- Top of a steerable wheel's fork; joins the fork to the slewing bearing and carries the steering gear. 300 a year, indoors.
- Datum: steering axis; x along the axle.
- Above: bearing inner ring, bore 234, outside 306.5, M12 at 28 places on 259 (none at +x); teeth outside, 403.5 over tips. Load 2 t, tilting moment 1.8 kN m.
- Below: cheeks 20 thick at x = ±118 and webs 20 thick at y = ±95, all structural steel.
- Gearbox at (0, 243): flange 105 square, pilot 90, four M8 on 120; 8.1 kN sideways.
- Encoder at (119.3, 206.5): body 58, pilot 36, three M4 on 48.
- M12 × 1 switches at (±124.3, 128.8).
- Stop: four M8 at radius 179, 10° and 30° either side of +y; 8.5 kN.
- Connector pillars: M5 at (±78, ±25); seven leads rise between them.
- Swing limit: radius 450.

The plate is a flat piece with many holes, so it is laser-cut from S355, which welds well. Seats and threads are cut after welding, when the plate has stopped moving.

It is 15 mm thick. A 2 mm seat for the bearing leaves 13 mm of M12 thread, just over one diameter. The seat leaves a 233.85 mm spigot standing, which centres the bearing's 234 mm bore.

The round part is 440 mm across, so it shields the 403.5 mm teeth from below. An ear carries the steering gear. It is 300 mm wide because the encoder's body reaches x = 148, and it ends at y = 305, 9.5 mm beyond the gearbox flange. Its corners swing at 340 mm, well inside 450.

The leads pass a 130 mm hole in the middle. Four dowel holes on the cheeks' centre lines place the cheeks for welding.

CAD program (FreeCAD, mm):

```python
"""Top plate."""

import FreeCAD as App
import Part
from FreeCAD import Vector
from math import cos, radians, sin, sqrt

steer_range = 120  # each way


class Gear:
    def __init__(self, module, teeth, shift, backlash):
        self.module = module
        self.teeth = teeth
        self.shift = shift
        self.backlash = backlash


slew_gear = Gear(4.5, 88, 0, 0.15)
pinion_gear = Gear(4.5, 20, 0, 0.2)
feedback_gear = Gear(4.5, 18, 0, 0.1)


def centres(a, b):
    return a.module * (a.teeth + b.teeth) / 2


def polar(radius, angle):
    return radius * cos(radians(angle)), radius * sin(radians(angle))


def circle_of(pcd, count, start=0):
    return [polar(pcd / 2, start + 360 * k / count) for k in range(count)]


clearance_of = {4: 4.5, 5: 5.5, 6: 6.6, 8: 9, 10: 11, 12: 13.5}
slew_bore = 234
vehicle_pcd = 358
ring_pcd = 259
ring_places = 28
ring_holes = circle_of(ring_pcd, ring_places)[1:]
plate_d = 440
plate_t = 15
plate_chamfer = 0.8
ear_w, ear_reach, ear_corner_r = 300, 305, 3
seat_d, seat_depth, register_play = 312, 2, 0.15  # for the slewing ring's inner ring
cable_hole_d = 130
clamp_holes = circle_of(180, 4, 45)  # hold the plate for machining, and drain the ring's bore
fork_gap = 216
cheek_t = 20
cheek_in = fork_gap / 2
dowel_d = 10
dowel_y = 92
dowel_holes = [(side * (cheek_in + cheek_t / 2), end * dowel_y) for side in (-1, 1) for end in (-1, 1)]
pinion_angle, feedback_angle = 90, 60
pinion_at = polar(centres(slew_gear, pinion_gear), pinion_angle)
feedback_at = polar(centres(slew_gear, feedback_gear), feedback_angle)
gearbox_pilot_d = 90
gearbox_holes = circle_of(120, 4, 45)
encoder_pilot_d = 36
encoder_holes = circle_of(48, 3)
cam_r = vehicle_pcd / 2
cam_half = 16
stop_hole_angles = (-30, -10, 10, 30)
switch_at = [polar(cam_r, 90 + side * (180 - steer_range - cam_half)) for side in (-1, 1)]
bridge_holes = [(side * 78, end * 25) for side in (-1, 1) for end in (-1, 1)]


def band(bore, outside, z, width):
    """A plain ring or a groove."""
    base = Vector(0, 0, z)
    return Part.makeCylinder(outside / 2, width, base).cut(Part.makeCylinder(bore / 2, width, base))


def plate_outline():
    x, y, r = ear_w / 2, ear_reach, ear_corner_r
    root_y = sqrt((plate_d / 2) ** 2 - x ** 2)  # where the ear's sides meet the disc
    k = r * (1 - sqrt(0.5))
    right_root, left_root = Vector(x, root_y, 0), Vector(-x, root_y, 0)
    right_low, right_top = Vector(x, y - r, 0), Vector(x - r, y, 0)
    left_top, left_low = Vector(-x + r, y, 0), Vector(-x, y - r, 0)
    curves = [
        Part.LineSegment(right_root, right_low),
        Part.Arc(right_low, Vector(x - k, y - k, 0), right_top),
        Part.LineSegment(right_top, left_top),
        Part.Arc(left_top, Vector(-x + k, y - k, 0), left_low),
        Part.LineSegment(left_low, left_root),
        Part.Arc(left_root, Vector(0, -plate_d / 2, 0), right_root),
    ]
    return Part.Face(Part.Wire([curve.toShape() for curve in curves]))


def drills(d, places, origin=(0, 0)):
    """Cylinders that cut through the plate at places counted from origin."""
    return [
        Part.makeCylinder(d / 2, plate_t + 2, Vector(origin[0] + x, origin[1] + y, -1))
        for x, y in places
    ]


stop_holes = [polar(cam_r, 90 + angle) for angle in stop_hole_angles]

plate = plate_outline().extrude(Vector(0, 0, plate_t))
top_edges = [e for e in plate.Edges if e.CenterOfMass.z > plate_t - 0.01]
plate = plate.makeChamfer(plate_chamfer, top_edges)
plate = plate.cut(band(slew_bore - register_play, seat_d, plate_t - seat_depth, seat_depth))

holes = drills(cable_hole_d, [(0, 0)])
holes += drills(12, ring_holes + switch_at)
holes += drills(dowel_d, dowel_holes)
holes += drills(clearance_of[10], clamp_holes)
holes += drills(8, stop_holes)
holes += drills(5, bridge_holes)
holes += drills(gearbox_pilot_d, [pinion_at])
holes += drills(8, gearbox_holes, pinion_at)
holes += drills(encoder_pilot_d, [feedback_at])
holes += drills(clearance_of[4], encoder_holes, feedback_at)

result = plate.cut(Part.makeCompound(holes))
Part.show(result)
```
